The indenter is the tip that a Shore A gauge presses into rubber. It screws to the end of a sliding spindle and is replaced at the calibration bench when worn. Heights are from the tip.

- Standard shape: flat 0.79 ± 0.03 mm, cone 35 ± 0.25°, shank 1.25 ± 0.15 mm, at least 500 HV.
- The shank stands 2.50 mm out of the foot at rest.
- The foot's hole is 3 mm wide, from +2.5 to +4 mm. The indenter must not touch it while rising 3 mm.
- The spindle's end face is at +9 mm, 3.3 mm across, with an M2 tapped hole 4.2 mm deep.
- A 9.5 mm nut surrounds the spindle from +10.2 mm upward.
- With the foot off, ordinary bench tools must tighten and loosen it.
- Tip force reaches 8.05 N, with occasional knocks.
- 8,000 a year, plus spares.

Hardness and an exact tip decide this part. It is turned from O1 tool steel, hardened in oil to 54 HRC, about 580 HV, and then ground. One formed wheel grinds flat, cone and shank together, so they share an axis.

The 1.25 mm shank ends 3.5 mm from the tip, 1 mm more than it protrudes. From there it widens to 3.3 mm within 2 mm, which keeps the slender part short against sideways knocks. At the top of the foot's hole it is 1.76 mm thick, so 0.6 mm stays free all round. The flat carries 8.05 N / 0.49 mm² = 16 N/mm².

The 3.3 mm body matches the spindle's end and gives a shoulder to tighten against. Its M2 stud is 3.5 mm long, short of the 4.2 mm hole, so the shoulder seats first. A relief 1 mm long ends the thread before it.

A 1.5 mm cross hole at 7.2 mm takes a tommy bar, 3 mm below the nut.

The model, in CadQuery:

```python
"""Indenter."""

from math import radians, tan
import cadquery as cq

EDGE = 0.3
RELIEF_W = 1
TOMMY_D = 1.5  # cross hole for a tommy bar
TIP_D = 0.79
TIP_ANGLE = 35
SHANK_D = 1.25
CONE_H = (SHANK_D - TIP_D) / 2 / tan(radians(TIP_ANGLE / 2))
SHANK_L, INDENTER_COLLAR_Z, INDENTER_TOMMY_Z, INDENTER_RELIEF_D = 3.5, 5.5, 7.2, 1.5
INDENTER_THREAD = 2
INDENTER_THREAD_L = 3.5
SPINDLE_Z = 9
TAIL_D = 3.3


def half_section(*corners):
    """The face to revolve about z, through corners (diameter, z)."""
    return cq.Workplane("XZ").polyline([(d / 2, z) for d, z in corners]).close()


relief_end = SPINDLE_Z + RELIEF_W
indenter = (
    half_section((0, 0), (TIP_D, 0), (SHANK_D, CONE_H), (SHANK_D, SHANK_L), (TAIL_D, INDENTER_COLLAR_Z), (TAIL_D, SPINDLE_Z),
                 (INDENTER_RELIEF_D, SPINDLE_Z), (INDENTER_RELIEF_D, relief_end), (INDENTER_THREAD, relief_end),
                 (INDENTER_THREAD, SPINDLE_Z + INDENTER_THREAD_L), (0, SPINDLE_Z + INDENTER_THREAD_L))
    .revolve(360, (0, 0), (0, 1))
    .faces(">Z").edges().chamfer(EDGE)
)
tommy_hole = (
    cq.Workplane("XZ", origin=(0, 0, INDENTER_TOMMY_Z))
    .circle(TOMMY_D / 2)
    .extrude(TAIL_D, both=True)
)

result = indenter.cut(tommy_hole)
```
